While a 300 mm wafer spins in a resist coater, a fixed jet must wet its underside with PGMEA, at radius 96 mm and about 30 ml/min. The jet stands in a plain 10 mm hole through an 8 mm aluminium plate; measured from the plate's top face, the wafer's underside is 35 mm up, and a drain gutter in the plate begins at radius 105.5 mm. A tube fitting with an M6 stud 4 mm long feeds it from below at up to 2 bar, the cleanroom is at 20 to 25 °C, and 400 jets are needed a year.

The solvent has to reach the wafer as a free jet, so the orifice sets the design. At 0.5 cm³/s a 1 mm hole gives 0.5 / 0.785 = 0.64 m/s, enough to rise 20 mm; the tip stands 25 mm above the plate, which leaves 10 mm to cross. The 3 mm feed bore alone would lift the liquid less than 1 mm. It therefore stops 5 mm below the tip, and only the last 5 mm is drilled at 1 mm.

I turn it from PCTFE, which withstands PGMEA and creeps less in a press fit than PTFE. The spigot is 10.05 mm for the 10 mm hole, with a tapered lead-in, and a 12 mm collar stops it on the plate. The collar ends at radius 102, short of the gutter. The M6 thread is 7 mm deep for the 4 mm stud. The top is a cone, so rinse that falls back runs off.

The part in build123d (millimetres):

```python
"""Back rinse jet."""

from build123d import *

UP = (0, 0, 1)
CUT = Mode.SUBTRACT
STANDING = (Align.CENTER, Align.CENTER, Align.MIN)
LIQUID_PORT = 6
PORT_DEPTH = 7
TIGHT_IN_PLASTIC = 0.05
FLANGE_Z = (150, 167)
CUP_BASE_TOP = 175
JET_SPIGOT = 10
JET_FOOT = FLANGE_Z[1] - CUP_BASE_TOP
JET_H = 25
JET_BORE, JET_BORE_TOP, JET_ORIFICE = 3, 20, 1


def facing(point, way):
    """The place at a point whose z axis looks along way."""
    return Plane(origin=point, z_dir=way).location


def bosses(d, points, way, length, mode=Mode.ADD):
    with Locations(*[facing(p, way) for p in points]):
        Cylinder(d / 2, length, align=STANDING, mode=mode)


def holes(d, points, way, depth):
    bosses(d, points, way, depth, CUT)


def outline(plane, corners):
    """A sketch through corners (u, v) or (u, v, radius)."""
    with BuildSketch(plane) as sketch:
        Polygon(*[c[:2] for c in corners], align=None)
        for u, v, radius in [c for c in corners if len(c) == 3]:
            fillet(sketch.vertices().sort_by_distance((u, v, 0))[0], radius)
    return sketch.sketch


def turned(profile, mode=Mode.ADD):
    """A profile of (radius, z) corners, revolved about z."""
    revolve(outline(Plane.XZ, profile), Axis.Z, mode=mode)


def cup_base_spigot():
    """The profile of what is pressed into the cup base, from the axis to the collar."""
    r = (JET_SPIGOT + TIGHT_IN_PLASTIC) / 2
    return [(0, JET_FOOT), (r - 0.3, JET_FOOT), (r, JET_FOOT + 1), (r, 0), (6, 0)]


with BuildPart() as jet:
    turned([*cup_base_spigot(), (6, JET_H - 7), (1.5, JET_H), (0, JET_H)])
    holes(LIQUID_PORT, [(0, 0, JET_FOOT)], UP, PORT_DEPTH)
    holes(JET_BORE, [(0, 0, JET_FOOT)], UP, JET_BORE_TOP - JET_FOOT)
    holes(JET_ORIFICE, [(0, 0, JET_BORE_TOP)], UP, JET_H)

result = jet.part
```
